An infrared obstacle sensor looks forward through the moving bumper of a floor robot. This pane closes the opening in front of it.
- Opening: 62 wide and 25 high, corners of 6 mm, centred 55.5 above the floor.
- Bumper wall: 3.2 thick, outside radius 175.2 at height 26, leaning inward 3° as it rises. Its face is sunk by 0.6 round the opening.
- Sensor: three lenses of 9 mm at height 55.5, on the centreline and 20 to each side, their faces 163 ahead of the robot's centre. The bumper can come back 3 toward them.
- Infrared must pass; the electronics should not be seen.
- The bumper runs into walls all day, and they must not scratch the pane.
- 200,000 a year.

The pane has to pass infrared, look black and survive knocks, so it is dark polycarbonate, injection moulded. The colour must be a dye that lets the sensor's infrared through; the usual carbon black would blind it.

It follows the bumper's curve and lean. It fills the opening with 0.1 mm to spare all round and is 3.25 mm thick. Its face lies 1.2 mm behind the wall's outer line, which is 0.6 mm behind the sunk surround. Since the bumper leans back, an upright wall meets its foot and not the pane. A straight table edge at the pane's own height can still touch it, and then loads the glue.

A flange 1.2 mm thick laps 2 mm behind the edge of the opening and is bonded there. It gives the glue a defined face and hides it from outside. With the bumper fully pushed, over 1 mm remains between the pane and the sensor. The mould's parting line follows the flange, out of sight.

CAD program (CadQuery, mm):

```python
"""Front window."""

from math import radians, tan
import cadquery as cq

THICK_WALL = 3.2
TOP = 78.5
STRIP_TOP = 26
BUMPER_R = 175.2
BUMPER_LEAN = 3
FRONT_WINDOW = (-31, 31, 43, 68)


def rise(x0, x1, y0, y1, r, grow, z0, z1):
    """A rounded rectangle (y, h), grown all round and extruded along x."""
    return (
        cq.Workplane("XY")
        .box(z1 - z0, x1 - x0 + 2 * grow, y1 - y0 + 2 * grow)
        .edges("|X")
        .fillet(r + grow)
        .translate(((z0 + z1) / 2, (x0 + x1) / 2, (y0 + y1) / 2))
    )


def wall_layer(radius, foot, lean, outer, inner):
    """What lies between two depths under a leaning round wall."""
    r = lambda h, depth: radius - depth - (h - foot) * tan(radians(lean))
    return (
        cq.Workplane("XZ")
        .polyline([(r(foot, outer), foot), (r(TOP, outer), TOP), (r(TOP, inner), TOP), (r(foot, inner), foot)])
        .close()
        .revolve(360, (0, 0, 0), (0, 1, 0))
    )


BUMPER_WALL = (BUMPER_R, STRIP_TOP, BUMPER_LEAN)
opening = FRONT_WINDOW
corner = 6
span = (-180, -150)
wall = BUMPER_WALL
thick = THICK_WALL
recess = 1.2
lap = 2

flange = rise(*opening, corner, lap, *span).intersect(wall_layer(*wall, thick + 0.05, thick + 1.25))
p = rise(*opening, corner, -0.1, *span).intersect(wall_layer(*wall, recess, thick + 0.6))

result = p.union(flange)
```
